A 250 g laser scanner, 60 mm square, hangs head down through a tray in a robot's nose, and this part carries it. Take the scanner's axis on the tray's upper face as datum. The scanner's base must sit 21.6 mm above the tray at the axis and slope down 2 degrees toward the nose, because that angle aims its beam. It has two M3 threads 22 mm to each side of the axis. The tray offers two M4 threads 50 mm ahead of the axis and 18 mm to each side; its opening for the scanner reaches 31 mm ahead. The deck is 60 mm above the tray. The robot rolls over door sills, so allow shocks of 5 g. Twenty are needed a year.

The threads lie only on the nose side, so the part is a small cantilever: a foot on the tray, a wall, and a shelf over the scanner's base. One strip of 1.9 mm aluminium 5052 does it with two bends, laser cut and tumbled.

The second bend sets the 2 degrees, so no wedge or shim is needed. But the shelf's slope takes up the errors of both bends, and a press brake commonly holds each to about 1 degree, so as bent it may lie anywhere from 0 to 4 degrees. Measure each bracket from foot to shelf with a digital angle gauge, and correct the second bend until it reads 2 degrees, before the scanner goes on. The wall's inner face stands 34 mm ahead of the axis. That leaves 4 mm to the scanner's case and keeps the wall off the tray's opening.

I make it as wide as the scanner, 60 mm. At 5 g the scanner weighs 12.3 N; times 34 mm, over a section of 36 mm³, that is 12 MPa. Standing still, the scanner's weight tips the shelf by about 0.1 degree, so the beam's angle depends on the bends and hardly on flexing. The M4 holes are 4.5 mm and the M3 holes 3.4 mm.

The model, in FreeCAD:

```python
"""Scanner bracket. Stands on the nose tray before the scanner, and reaches over its base.
The origin lies on the tray's upper face, 238 mm behind the scanner's axis; the nose points to -y."""

import FreeCAD as App
import Part
from FreeCAD import Vector
from math import hypot, radians, tan

T_TRAY = 1.9
CLEAR = {3: 3.4, 4: 4.5, 5: 5.5, 6: 6.6, 8: 9}             # ISO 273 medium
SIDES = (-1, 1)
RAIL_H = 25.4
RAIL_Z = 178
DECK_Z = RAIL_Z + RAIL_H
PILLAR_L = 60
TRAY_TOP = DECK_Z - PILLAR_L
SCANNER_Y = -238
SCANNER_Z = 165
SCANNER_W = 60
SCANNER_DIP = 2
SCANNER_FEET = [(s * 18, -288) for s in SIDES]
SCANNER_HOLES = [(s * 22, 0) for s in SIDES]


def seen_from(plane, y, z):
    """A plane of the robot, for a piece whose origin lies at y, z."""
    return App.Placement(plane.Base - Vector(0, y, z), plane.Rotation)


def rounded_line(points, radii):
    """Straight runs through the points, with a tangent arc at each corner."""
    edges = []
    here = points[0]
    for before, corner, after, r in zip(points, points[1:], points[2:], radii):
        come, go = (corner - before).normalize(), (after - corner).normalize()
        setback = r * come.cross(go).Length / (1 + come.dot(go))
        start, stop = corner - come * setback, corner + go * setback
        middle = corner + (go - come).normalize() * (hypot(r, setback) - r)
        edges.append(Part.LineSegment(here, start).toShape())
        edges.append(Part.Arc(start, middle, stop).toShape())
        here = stop
    edges.append(Part.LineSegment(here, points[-1]).toShape())
    return edges


def folded(corners, t, radii=None):
    """The section of a bent sheet. corners lie on one face, and the metal is on their left; inside radii are t unless given."""
    points = [Vector(0, y, z) for y, z in corners]
    ways = [(b - a).normalize() for a, b in zip(points, points[1:])]
    lefts = [Vector(0, -w.z, w.y) for w in ways]
    mitres = [lefts[0], *((a + b) * (1 / (1 + a.dot(b))) for a, b in zip(lefts, lefts[1:])), lefts[-1]]
    other = [p + m * t for p, m in zip(points, mitres)]
    turns_left = [a.cross(b).x > 0 for a, b in zip(ways, ways[1:])]
    radii = radii or [t] * len(turns_left)
    edges = rounded_line(points, [r + t * left for r, left in zip(radii, turns_left)])
    edges.append(Part.LineSegment(points[-1], other[-1]).toShape())
    edges += rounded_line(other[::-1], [r + t * (not left) for r, left in zip(radii, turns_left)][::-1])
    edges.append(Part.LineSegment(other[0], points[0]).toShape())
    return Part.Face(Part.Wire(edges))


def holes(points, d, plane=App.Placement(), reach=12):
    """Holes through what lies within reach of the plane."""
    return [Part.makeCylinder(d / 2, 2 * reach, Vector(x, y, -reach)).transformed(plane.toMatrix())
            for x, y in points]


SCANNER_SEAT = App.Placement(Vector(0, SCANNER_Y, SCANNER_Z), App.Rotation(Vector(1, 0, 0), SCANNER_DIP))

height = lambda y: SCANNER_Z - TRAY_TOP + (y - SCANNER_Y) * tan(radians(SCANNER_DIP))
toe, wall, end = SCANNER_FEET[0][1] - 8, SCANNER_Y - SCANNER_W / 2 - 4, SCANNER_Y + SCANNER_W / 2 - 6
section = folded([(toe, 0), (wall, 0), (wall, height(wall)), (end, height(end))], T_TRAY)
bracket = section.translated(Vector(-SCANNER_W / 2, 0, 0)).extrude(Vector(SCANNER_W, 0, 0))
bracket = bracket.cut(holes(SCANNER_FEET, CLEAR[4], reach=3))
bracket = bracket.cut(holes(SCANNER_HOLES, CLEAR[3], seen_from(SCANNER_SEAT, 0, TRAY_TOP), 3))

result = bracket
Part.show(result)
```
